- Job: drive a tug's wheel gear from its gearmotor.
- Mating gear: module 2, 20°, 54 teeth, 16 mm wide, hardened. The shafts are 90 mm apart.
- Datum: the shoulder of the motor shaft, 20 mm across. The mating gear's near face lies 0.5 mm beyond it.
- The shaft is 14 mm thick and ends 15.7 mm from the shoulder. It has a 5 mm key, 13 mm long, and an M5 thread in its end for a screw with a 20 mm washer.
- Torque: 10.7 N·m rated and 26.7 N·m peak, in both directions, at 150 rpm.
- Greased, in a closed case with about 39 mm of radius free.
- 800 a year.

The centre distance fixes the tooth count: 2 × 90 / 2 − 54 = 36, for a pitch diameter of 72 mm and a tip diameter of 76 mm.

At peak torque the teeth carry 26.7 / 0.036 = 740 N over 15.5 mm of shared width. Root stress is only about 63 MPa, so wear decides the material. The tug starts and reverses all day against a hardened gear, so I use 16MnCr5, hobbed and case hardened. The bore is ground afterwards, because hardening distorts it.

The pinion is 16 mm wide, 0.3 mm longer than the shaft beyond its shoulder. The washer therefore clamps the pinion and not the shaft's end. The keyway is broached before hardening. At peak the key's flank sees roughly 150 MPa. The teeth are thinned for 0.16 mm of backlash in the pair, and the tips are chamfered 0.5 mm at both faces.

CAD program (build123d, mm):

```python
"""Pinion."""

import math
from build123d import *

UP = (0, 0, 1)
MODULE = 2
PINION_TEETH = 36
GEAR_W = 16
BACKLASH = 0.16
PINION_TIP = MODULE * (PINION_TEETH + 2)
SHAFT_D = 14
KEY_W = 5


def ch(x, y, size=0.5):
    """A chamfered corner of an outline; (x, y, r) is a rounded one."""
    return (x, y, 0, size)


def corners(points):
    """Each corner of a closed outline as (where it begins, where it ends, the middle of its arc or None)."""
    found = []
    for k, p in enumerate(points):
        c, a, b = (Vector(*q[:2]) for q in (p, points[k - 1], points[(k + 1) % len(points)]))
        u, v = (a - c).normalized(), (b - c).normalized()
        half = math.radians(u.get_angle(v)) / 2
        radius = p[2] if len(p) > 2 else 0
        back = p[3] if len(p) > 3 else radius / math.tan(half)
        found.append((c + u * back, c + v * back, c + (u + v).normalized() * (radius / math.sin(half) - radius) if radius else None))
    return found


def outline(points):
    found, edges = corners(points), []
    for (a, b, middle), (c, _, _) in zip(found, found[1:] + found[:1]):
        if (b - a).length > 1e-6:
            edges.append(Edge.make_three_point_arc(a, middle, b) if middle else Edge.make_line(a, b))
        if (c - b).length > 1e-6:
            edges.append(Edge.make_line(b, c))
    return Face(Wire(edges))


def teeth(module, count, backlash):
    """Involute spur gear, 20 degrees, with a tooth on +x."""
    pitch, angle = module * count / 2, math.radians(20)
    base, root, tip = pitch * math.cos(angle), pitch - 1.25 * module, pitch + module
    involute = lambda a: math.tan(a) - a
    half = lambda r: (math.pi * module - backlash) / (4 * pitch) + involute(angle) - involute(math.acos(min(base / r, 1)))
    polar = lambda r, a: Vector(r * math.cos(a), r * math.sin(a))
    flank, step, edges = (root, pitch - 0.1 * module, tip), 2 * math.pi / count, []
    for k in range(count):
        rise, fall = ([polar(r, k * step + s * half(r)) for r in flank] for s in (-1, 1))
        edges += [Edge.make_three_point_arc(*rise), Edge.make_line(rise[2], fall[2]), Edge.make_three_point_arc(*fall[::-1]), Edge.make_line(fall[0], polar(root, (k + 1) * step - half(root)))]
    return Face(Wire(edges))


def tube(bore, outer, length, edge=0.3):
    return [ch(bore / 2, 0, edge), ch(outer / 2, 0, edge), ch(outer / 2, length, edge), ch(bore / 2, length, edge)]


def section(points):
    """Half section of a round piece, (radius, z), ready to revolve."""
    return Plane.XZ * outline(points)


PINION = tube(SHAFT_D, PINION_TIP, GEAR_W, 0.5)
KEYWAY_TO = SHAFT_D / 2 + 2.3  # DIN 6885

with BuildPart() as pinion:
    revolve(section(PINION), Axis.Z)
    extrude(teeth(MODULE, PINION_TEETH, BACKLASH), GEAR_W, dir=UP, mode=Mode.INTERSECT)
    Box(KEYWAY_TO, KEY_W, GEAR_W, align=(Align.MIN, Align.CENTER, Align.MIN), mode=Mode.SUBTRACT)

result = pinion.part
```
